- Left half of a toy's gearbox, 100,000 a year. Datum: x aft of the front hip axis, y up from the floor, z left of the middle plane, where the right half meets it.
- Three gear pins, 2 mm, 23.5 to 24.5 long, at (10.66, 53.31), (0, 49), (-8.39, 57.58). Their seats in the right half end at z -12.1. The gears end at z 9.8; the first is pushed left by its teeth.
- Crank journal: 7 mm at (-12.56, 69.37), up to 41 N. The crank's disc turns from z 13.1.
- 130 motor, 20.1 × 15.1 × 25, shaft down at x 10.66, front face at y 65.1, bosses of 6.1 and 10 mm. Its two terminals, at z 6.6 and -6.6, rise to y 93.1.
- Turret pivot, upright at x 0: 6 mm at y 21.7, 5 mm at 35; its 2 mm spindle at 38.5. The shoulder under y 21.7 carries up to 36 N.
- Trunk: 4.1 mm sockets at (0, 42), (16, 60), from z 12; a ledge on top at y 91.8.
- Side links pass outside z 15.7.
- Right half: three 2.6 × 8 tapping screws at (-8.8, 38.7), (10.5, 38.7), (-1.8, 80), which reach z 6.5.

All the cross shafts lie along z, so one mould opening along z forms their seats true to each other. ABS is stiff and shrinks little, which keeps the gear centres. Walls are 1.2 mm.

The pins are pressed into 1.97 mm bores here, so they stand ready while the gears are stacked. Their floors lie at z 12.6. With the right half's 12.1 that makes 24.7 mm, so even a 24.5 mm pin cannot hold the halves apart.

The first gear's boss stands 0.05 mm from it, since its teeth would otherwise push it out of mesh. The other two have 0.2 mm.

The crank bearing is thickened outward to z 12.9, which gives 2.2 mm of length: 41 / (7 × 2.2) = 2.7 MPa. The floor and ribs of 1.3 mm cradle the pivot, spindle and motor, as half-seats open at the joint. Two tapered pegs enter the trunk's sockets. Three bosses take the screws from the right.

The part in CadQuery (millimetres):

```python
"""Gearbox left."""

import math
import cadquery as cq

HIP_HEIGHT = 66
FRONT_HIP = (0, HIP_HEIGHT)
THIN = 1.2  # paws, gearbox and battery box
RIB = 1.3
RIB_DRAFT = 0.6
PLAY = 0.2  # on the diameter of a running fit
BACKING = 0.05  # behind a crown gear, where its teeth push it
LIGHT_PRESS = 0.03
PILOT, BOSS_D = 2.1, 5.2
MODULE = 0.5
FIRST = (26, 10)
SECOND = (36, 12)
THIRD = (36, 10)
CRANK_GEAR = 40
SHAFT_D = 2
HUB_D = 3.8
PIN_L = 24
PIN_SPARE = 0.6  # in the left seats: an ISO 2338 pin may be 0.5 longer, and must not hold the halves apart
GEAR_END = 9.8  # the gears' left ends
SECOND_AT, FIRST_BEARING = (0, 49), 22
CASE_FOOT, CASE_ROOF = 21.7, 91.8
CASE = [(-6.5, CASE_FOOT, 2), (6.5, CASE_FOOT, 2), (7.5, 26.4, 2), (16.5, 34.5, 4), (21.2, 45, 4), (21.2, CASE_ROOF, 2), (0.8, CASE_ROOF, 3), (-18.3, 82.3, 9), (-25.2, 74.5, 9), (-25.2, 63, 9),
        (-15.7, 42), (-16.3, 34.5, 4)]
CASE_HALF = 11.9
CASE_PEGS = [(0, 42), (16, 60)]
CASE_PEG_D = 4
CASE_SCREWS = [(-8.8, 38.7), (10.5, 38.7), (-1.8, 80)]
TURRET_RIB, SPINDLE_RIB, MOTOR_RIBS, MOTOR_RISE = 35, 38.5, (69.6, 80), 11.8  # the rise leaves room for a motor shaft up to 10 long
MOTOR_TAG_Y = 6.6
DC_MOTOR_D = 20.1  # can diameter
DC_MOTOR_FLATS = 15.1  # thickness over the can's flats
DC_MOTOR_BODY = 25  # length of the can and its end cap
DC_MOTOR_BOSS = 6.1  # boss round the shaft, diameter
DC_MOTOR_REAR_BOSS = 10  # on the end cap of a standard 130 motor: diameter
CRANK_REACH = 13
CRANK_BEARING = 165
CRANK_JOURNAL_D = 7
CRANK_FACES = (8.6, 13.1, 15.5, 24.3)
PIVOT_D = 6
PIVOT_TIP_D = 5


def sin(angle):
    return math.sin(math.radians(angle))


def cos(angle):
    return math.cos(math.radians(angle))


def tan(angle):
    return math.tan(math.radians(angle))


def polar(radius, angle, centre=(0, 0)):
    return centre[0] + radius * cos(angle), centre[1] + radius * sin(angle)


def bearing(a, b):
    return math.degrees(math.atan2(b[1] - a[1], b[0] - a[0]))


def meet(a, ra, b, rb):
    """The point ra from a and rb from b that lies to the left of the line from a to b."""
    d = math.dist(a, b)
    return polar(ra, bearing(a, b) + math.degrees(math.acos((ra * ra + d * d - rb * rb) / (2 * ra * d))), a)


def rod(d, z0, z1, at=(0, 0), draft=0):
    """A round along z, d across at z0, narrowing by draft toward z1."""
    plane, length = cq.Plane((*at, z0), (cos(37), sin(37), 0), (0, 0, z1 - z0)), abs(z1 - z0)
    if draft:
        solid = cq.Solid.makeCone(d / 2, d / 2 - length * tan(draft), length)
    else:
        solid = cq.Solid.makeCylinder(d / 2, length)
    return solid.moved(plane.location)


def block(xs, ys, zs):
    return cq.Solid.makeBox(*(abs(b - a) for a, b in (xs, ys, zs)), cq.Vector(min(xs), min(ys), min(zs)))


def outline(corners, z, inset=0):
    """A flat polygon at z; a corner's third number is its radius. inset moves every side inward."""
    points = [cq.Vector(c[0], c[1], 0) for c in corners]
    hand = math.copysign(1, sum(a.cross(b).z for a, b in zip(points, points[1:] + points[:1])))
    path = cq.Workplane("XY", origin=(0, 0, z))
    for k, corner in enumerate(corners):
        come = (points[k] - points[k - 1]).normalized()
        go = (points[(k + 1) % len(points)] - points[k]).normalized()
        tip = points[k] + cq.Vector(0, 0, hand).cross(come + go) * (inset / (1 + come.dot(go)))
        radius = corner[2] - inset * math.copysign(1, hand * come.cross(go).z) if len(corner) > 2 else 0
        half = come.getAngle(go) / 2
        start = tip - come * (radius * math.tan(half))
        path = path.lineTo(start.x, start.y) if k else path.moveTo(start.x, start.y)
        if radius > 0:
            middle = tip + (go - come).normalized() * (radius * (1 / math.cos(half) - 1))
            end = tip + go * (radius * math.tan(half))
            path = path.threePointArc((middle.x, middle.y), (end.x, end.y))
    return path.close().val()


def prism(corners, z0, z1, draft, inset=0):
    """The polygon drawn from z0 to z1, narrowing by draft."""
    return cq.Solid.makeLoft([outline(corners, z0, inset), outline(corners, z1, inset + abs(z1 - z0) * tan(draft))], True)


def rib(a, b, z0, z1, thick=RIB, draft=RIB_DRAFT):
    """A wall from a to b in plan, thick at its free edge z0 and growing toward its root z1."""
    side = bearing(a, b) + 90
    return prism([polar(thick / 2, side, a), polar(thick / 2, side, b), polar(-thick / 2, side, b), polar(-thick / 2, side, a)], z0, z1, -draft)


def pitch(*teeth, module=MODULE):
    """The pitch radius of a gear, or the centre distance of two."""
    return module * sum(teeth) / 2


CRANK_AT = polar(CRANK_REACH, CRANK_BEARING, FRONT_HIP)
FIRST_AT = polar(pitch(FIRST[1], SECOND[0]), FIRST_BEARING, SECOND_AT)
THIRD_AT = meet(SECOND_AT, pitch(SECOND[1], THIRD[0]), CRANK_AT, pitch(THIRD[1], CRANK_GEAR))
MOTOR_AT = (FIRST_AT[0], FIRST_AT[1] + MOTOR_RISE)
PLAN_VIEW = cq.Plane((0, 0, 0), (1, 0, 0), (0, 1, 0))


def boss(at, z0, z1, d=BOSS_D, bore=PILOT):
    """A screw boss, d across at its free end z0."""
    return rod(d, z0, z1, at, -RIB_DRAFT).cut(rod(bore, z0, z1, at, RIB_DRAFT))


GEAR_PINS = [(FIRST_AT, BACKING), (SECOND_AT, PLAY), (THIRD_AT, PLAY)]  # each gear's play on the left
MOTOR_PLANE = cq.Plane((*MOTOR_AT, 0), (1, 0, 0), (0, -1, 0))  # the shaft points down; the can's flats face fore and aft


def motor_seat(z0, z1, grow):
    half = (DC_MOTOR_FLATS + grow) / 2
    return rod(DC_MOTOR_D + grow, z0, z1).intersect(block((-half, half), (-20, 20), (z0, z1)))


def case_openings():
    """The seats that open toward the seam."""
    x, boss_d, rear_boss_d = MOTOR_AT[0], DC_MOTOR_BOSS + 0.1, DC_MOTOR_REAR_BOSS + 0.1
    pivots = [rod(d + PLAY, y - 1.5, y + 1.5) for d, y in ((PIVOT_D, CASE_FOOT), (PIVOT_TIP_D, TURRET_RIB), (SHAFT_D, SPINDLE_RIB))]
    motor = [motor_seat(0, -DC_MOTOR_BODY, 0.1), rod(boss_d, 2.5, -1), rod(rear_boss_d, 1 - DC_MOTOR_BODY, -DC_MOTOR_BODY - 4)]
    return [*(s.moved(PLAN_VIEW.location) for s in pivots),
            *(s.moved(MOTOR_PLANE.location) for s in motor),
            block((x - 1.6, x + 1.6), (MOTOR_AT[1] + DC_MOTOR_BODY - 1, 95), (-1, MOTOR_TAG_Y + 1.2))]


wall, x, floor = CASE_HALF - THIN, MOTOR_AT[0], PIN_L / 2 + PIN_SPARE

inside = [rib((-4.5, TURRET_RIB), (4.5, TURRET_RIB), 0, 11), rib((CASE_SCREWS[0][0] + 1.5, SPINDLE_RIB), (CASE_SCREWS[1][0] - 1.5, SPINDLE_RIB), 0, 11)]
inside += [rib((start, y), (x + 9.5, y), 0, 11) for start, y in ((x - 9.3, MOTOR_AT[1] - RIB / 2 - 0.12), (x - 9.3, MOTOR_RIBS[0]), (CASE_SCREWS[2][0] + 1.5, MOTOR_RIBS[1]))]
inside += [boss(at, 0, 11) for at in CASE_SCREWS]
cavity = prism(CASE, 0, wall, RIB_DRAFT, THIN).cut(*inside)

half = cq.Workplane(obj=prism(CASE, 0, CASE_HALF, RIB_DRAFT)).cut(cavity)
for at, play in GEAR_PINS:
    half = (
        half.union(rod(HUB_D + 0.2, GEAR_END + play, wall, at, -RIB_DRAFT))
        .union(rod(HUB_D + 1, CASE_HALF, floor + 1, at))
        .cut(rod(SHAFT_D - LIGHT_PRESS, floor, -2, at))
    )
half = half.union(rod(CRANK_JOURNAL_D + 3, CASE_HALF, CRANK_FACES[1] - PLAY, CRANK_AT))
for at in CASE_PEGS:
    half = half.union(rod(CASE_PEG_D, CASE_HALF, CASE_HALF + 3, at, 3))
half = half.cut(rod(CRANK_JOURNAL_D + PLAY, 5, 15, CRANK_AT))
for opening in case_openings():
    half = half.cut(opening)

result = half
```
